- Purpose: hold a row of up to five downward-looking instruments across an underwater vehicle.
- Below it: the top of a steel floor beam, 1,650 mm long, with an upright leg 12.7 mm thick. The beam's top is the height datum.
- Instrument clamps: each bolts against the rail's vertical face with two M8 screws, 104 mm apart and 44.5 mm above the datum. Clamp centres are at −500, −250, 0, 250 and 500 mm from mid-length.
- Each instrument weighs up to 2.7 kg, with its axis 46 mm in front of the face. Count double for hoisting.
- It stays in sea water for hours and is rinsed on deck.
- Quantity: two a year.

All this needs is a vertical face with ten holes, standing on a beam that already does the spanning. A flat bar on edge is enough. An angle would add a second leg with nothing to carry.

The bar is 88.9 × 12.7 mm S355, as thick as the beam's leg, so it stands flush on it and is welded along its lower edge. The load is small: 2.7 kg doubled is 53 N, and at 52 mm from the middle of the bar's thickness that bends it with only 2.8 N m per instrument. The height puts the screws on the bar's centreline, clear of the weld.

At 1,498.2 mm the bar reaches well past the outermost screws at ±552 mm and stays within the beam's length. The ten holes are 9 mm, for M8 screws with some play. It is sawn, drilled and welded, then galvanised with the frame.

The model, in CadQuery:

```python
"""Instrument rail, about its middle: x points up, z runs along the bar, and the beam's top lies at x = -44.45."""

import cadquery as cq

CLEAR = {3: 3.4, 5: 5.5, 6: 6.6, 8: 9, 10: 11, 12: 13.5, 16: 17.5, 22: 24, 32: 34}
WIDTH = 1676
ANGLE, WALL = 88.9, 12.7
SPAN = WIDTH - 2 * ANGLE
CLAMP_BOLTS = 104
STATIONS = (-500, -250, 0, 250, 500)
BOTH = (-1, 1)

result = (
    cq.Workplane("XY")
    .box(ANGLE, WALL, SPAN)
    .faces("<Y")
    .workplane(centerOption="CenterOfBoundBox")
    .pushPoints([(0, z + s * CLAMP_BOLTS / 2) for z in STATIONS for s in BOTH])
    .hole(CLEAR[8])
)
```
